This piece closes one flank of a slide's channel, 442 mm long between end plates, and ties the plates together high up. One design has to serve left and right.

Sizes are from the middle plane (x) and the table (z). Its foot stands in a groove of the base from x 49.8 to 58, floor at z 14.5; outside the groove the base has a rim at z 19, out to x 60. M3 screws come up through that floor at x 53, every 80 mm, the first 21 mm from the end. Each end plate has an M5 screw at x 40, z 55.5, which may pull 2 kN in a crash.

Moving parts to clear: guide blocks out to x 52, from z 20.5 up to z 40; a shelf out to x 55, up to z 45; above that a neck out to x 33.5; and a carriage whose underside is at z 63 inside x 45, and at z 51.5 beyond it. Dry dust. We need 2,400 a year.

The wall has to reach in over a moving shelf and stop short of a moving neck, with the same section all along. That is an extrusion, in 6063-T6. Its holes match when it is turned end for end, so one piece serves both sides.

The side is 3.5 mm thick and the shoulder 2.5 mm. The shoulder's underside lies at z 46, 1 mm above the shelf. The lip rises to z 61, 2 mm under the carriage, and its outer face at x 44 leaves 1 mm to the carriage's leg.

The upper M5 port is formed by the die at tapping size, with a 2.2 mm slit toward the inside, so the ends need only a tap, 17 mm deep. The foot is 5 mm thick to give the M3 screws their thread.

The part in FreeCAD (millimetres):

```python
"""Side wall. The right one; turned end for end, it is the left."""

import math

import FreeCAD as App
import Part
from FreeCAD import Vector

WIDTH = 120
HALF = WIDTH / 2
EDGE = 0.4  # broken edges
PITCH = {3: 0.5, 4: 0.7, 5: 0.8, 6: 1.0}
PLATE_T = 11
BASE_L = 442
BASE_Y = PLATE_T
LENGTH = BASE_L + 2 * PLATE_T
SIDE_T, SHOULDER_T = 3.5, 2.5
SHOULDER_Z = 48.5
WALL_IN, WALL_OUT, WALL_Z, WALL_UNDER_Z = 37, 44, 61, 51.5
UPPER_PORT = (40, 55.5)
PORT_SLIT = 2.2
PORT_THREAD = 17
SEAM_Z, SEAM_BEVEL = 19, 1  # base and wall meet in a V along each side
WALL_FOOT_IN, WALL_FOOT_OUT, WALL_FOOT_T, GROOVE_Z, WALL_PLAY = 50, 57.8, 5, 14.5, 0.2
WALL_SCREW_X = 53
WALL_SCREW_PITCH = 80


def both(x, *rest):
    """A place on the left and its twin on the right."""
    return [(-x, *rest), (x, *rest)]


WALL_SCREWS = [place for k in range(6) for place in both(WALL_SCREW_X, LENGTH / 2 + (k - 2.5) * WALL_SCREW_PITCH)]


def outline(corners):
    """A face in the XZ plane; a corner's third number is its radius."""
    points = [Vector(corner[0], 0, corner[1]) for corner in corners]
    bends = []
    for i, corner in enumerate(corners):
        point = points[i]
        if len(corner) == 2:
            bends.append((point, None, point))
            continue
        radius = corner[2]
        before = (points[i - 1] - point).normalize()
        after = (points[(i + 1) % len(points)] - point).normalize()
        half_angle = before.getAngle(after) / 2
        reach = radius / math.tan(half_angle)
        middle = point + (before + after).normalize() * (radius / math.sin(half_angle) - radius)
        bends.append((point + before * reach, middle, point + after * reach))
    edges = []
    for i, (start, middle, end) in enumerate(bends):
        edges.append(Part.LineSegment(bends[i - 1][2], start).toShape())
        if middle is not None:
            edges.append(Part.Arc(start, middle, end).toShape())
    return Part.Face(Part.Wire(edges))


def bore(radius, length, y=0):
    """A cylinder along the upper port from y on, its seam toward the slit."""
    cylinder = Part.makeCylinder(radius, length)
    cylinder.Placement = App.Placement(Vector(UPPER_PORT[0], y, UPPER_PORT[1]), App.Rotation(Vector(0, 1, 1), 180))
    return cylinder


def screw_port(d, slit):
    """An extruded port at the core size of its tap, open toward -x."""
    x, z = UPPER_PORT
    opening = Part.makeBox(1.5 * d, BASE_L, slit, Vector(x - 1.5 * d, 0, z - slit / 2))
    return bore((d - PITCH[d]) / 2, BASE_L).fuse(opening).removeSplitter()


def wall_section():
    """The right wall: foot, side, shoulder, and the lip."""
    inside, under, neck = HALF - SIDE_T, SHOULDER_Z - SHOULDER_T, WALL_OUT - SHOULDER_T
    seam, foot = SEAM_Z + WALL_PLAY, GROOVE_Z + WALL_FOOT_T
    return outline([
        (WALL_FOOT_IN, GROOVE_Z, 0.6), (WALL_FOOT_OUT, GROOVE_Z, 0.6), (WALL_FOOT_OUT, seam, EDGE), (HALF - SEAM_BEVEL, seam), (HALF, seam + SEAM_BEVEL),
        (HALF, SHOULDER_Z - 3, 2), (HALF - 3, SHOULDER_Z, 2), (WALL_OUT, SHOULDER_Z, 2), (WALL_OUT, WALL_Z, 0.6),
        (WALL_IN, WALL_Z, 1), (WALL_IN, WALL_UNDER_Z, 0.6), (neck, WALL_UNDER_Z - 1.5, 1), (neck, under, 1), (inside, under, 1.5),
        (inside, foot + 3, 2), (inside - 1.5, foot, EDGE), (WALL_FOOT_IN, foot, EDGE)])


part = wall_section().extrude(Vector(0, BASE_L, 0))
part = part.cut(screw_port(5, PORT_SLIT))
for x, y in WALL_SCREWS[1::2]:
    part = part.cut(Part.makeCylinder(3 / 2, WALL_FOOT_T, Vector(x, y - BASE_Y, GROOVE_Z)))
for y in (BASE_L - PORT_THREAD, 0):
    part = part.cut(bore(5 / 2, PORT_THREAD, y))

result = part
Part.show(result)
```
